- Holds the lower end of a stretched rubber latch on the front of a cooler.
- Datum: the axis of its M5 fixing screw (head 9.5 mm) where it meets the flat wall.
- The wall also has a blind slot 19 mm below the screw: 7 mm long in line with it, 5.5 mm wide, 7 mm deep. The spacing varies by up to 0.96 mm.
- The latch comes down from above: a neck 9 × 7.5 mm, then a ball of 20 mm diameter, then a shank 17 mm wide.
- The ball must rest 17 mm below the screw and 13.5 mm out from the wall, pulling up with 30 N, and with 55 N as it goes in.
- A loose latch dropping from above must slide off, not perch.
- Sun, salt, knocks. Two per cooler, so 10,000 a year.

The ball has to be trapped from above while its neck passes, which makes this a fork. Two prongs, each 4.5 mm thick, stand 11 mm apart and leave 1 mm beside the neck. A cup of 10.3 mm radius is scooped from their undersides, and its front lip keeps the ball in. Their upper side is a steep ramp, which sheds a falling latch.

It is injection moulded in glass-filled nylon, with a slide to form the cup. At 55 N each prong's root sees only about 2 MPa, so knocks and moulding set the thickness.

The screw clamps a 32 × 22 mm plate, 3 mm thick. A 4.8 mm peg on a narrow tongue only stops it from turning. With the play in the 5.5 mm screw hole, the peg can sit 1.35 mm off either way, more than the wall's 0.96 mm. The screw's head has just 0.75 mm beside each prong, so the driver must go in straight.

CAD program (FreeCAD, mm):

```python
"""Keeper. A fork for the latch's neck, with a cup for its ball; its back lies on z = 0, y points up, and the screw's axis is at y = 11. One screw holds it, and a peg keeps it from turning."""

import math

import FreeCAD as App
import Part
from FreeCAD import Vector

BALL_R = 10
KEEPER_L = 32
KEEPER_H = 22
KEEPER_T = 3
KEEPER_HOLE = 5.5
PEG_AT = -8
PEG_D = 4.8
TONGUE_W = 8
TONGUE_L = 12
PRONG_PITCH, PRONG_T, PRONG_OUT, PRONG_R, RAMP_OUT = 15.5, 4.5, 26, 1.2, 11
CUP_R, CUP_OUT, CUP_DOWN = BALL_R + 0.3, 13.5, 6

# a falling latch slides off the steep ramp
profile = [(0, 0), (PRONG_OUT + 2, 0), (RAMP_OUT, KEEPER_H - 2), (0, KEEPER_H - 1), (0, 0)]
prong = Part.Face(Part.makePolygon([Vector(-KEEPER_L, y, z) for z, y in profile]))
prong = prong.extrude(Vector(2 * KEEPER_L, 0, 0))
tip = max(prong.Edges, key=lambda e: e.CenterOfMass.z)
prong = prong.makeFillet(2, [tip])
crest = Vector(0, KEEPER_H - 2, RAMP_OUT)
prong = prong.makeFillet(6, [min(prong.Edges, key=lambda e: e.CenterOfMass.distanceToPoint(crest))])

cup = Part.makeSphere(CUP_R, Vector(0, -CUP_DOWN, CUP_OUT))

prongs = []
height = PRONG_OUT + 5
base = PRONG_T / 2
top = base - height * math.tan(math.radians(0.5))
for x in (-PRONG_PITCH / 2, PRONG_PITCH / 2):
    section = [(x - base, 0), (x + base, 0), (x + top, height), (x - top, height), (x - base, 0)]
    blank = Part.Face(Part.makePolygon([Vector(px, -KEEPER_H, pz) for px, pz in section]))
    blank = blank.extrude(Vector(0, 3 * KEEPER_H, 0))
    body = blank.common(prong).Solids[0]
    # the edges along both flanks, except those on the back
    flanks = [e for e in body.Edges if e.BoundBox.XLength < 1 and e.CenterOfMass.z > 0.1]
    body = body.makeFillet(PRONG_R, flanks).cut(cup).Solids[0]
    rim = [e for f in body.Faces if isinstance(f.Surface, Part.Sphere) for e in f.Edges]
    prongs.append(body.makeFillet(1, rim).Solids[0])

# the tongue's upper end lies inside the plate
r = TONGUE_W / 2
end = TONGUE_L - r
tongue_arc = Part.Arc(Vector(-r, -end, 0), Vector(0, -TONGUE_L, 0), Vector(r, -end, 0)).toShape()
tongue_sides = Part.makePolygon(
    [Vector(r, -end, 0), Vector(r, end, 0), Vector(-r, end, 0), Vector(-r, -end, 0)]
)
tongue = Part.Face(Part.Wire([tongue_arc] + tongue_sides.Edges)).extrude(Vector(0, 0, KEEPER_T))
peg = Part.makeCylinder(PEG_D / 2, KEEPER_T, Vector(0, PEG_AT, -KEEPER_T))

keeper = Part.makeBox(KEEPER_L, KEEPER_H, KEEPER_T, Vector(-KEEPER_L / 2, 0, 0))
keeper = keeper.makeFillet(5, [e for e in keeper.Edges if e.BoundBox.ZLength > KEEPER_T / 2])
keeper = keeper.multiFuse([tongue] + prongs + [peg])
hole = Part.makeCylinder(KEEPER_HOLE / 2, 3 * KEEPER_T, Vector(0, KEEPER_H / 2, -KEEPER_T))
keeper = keeper.cut(hole).removeSplitter()

result = keeper
Part.show(result)
```
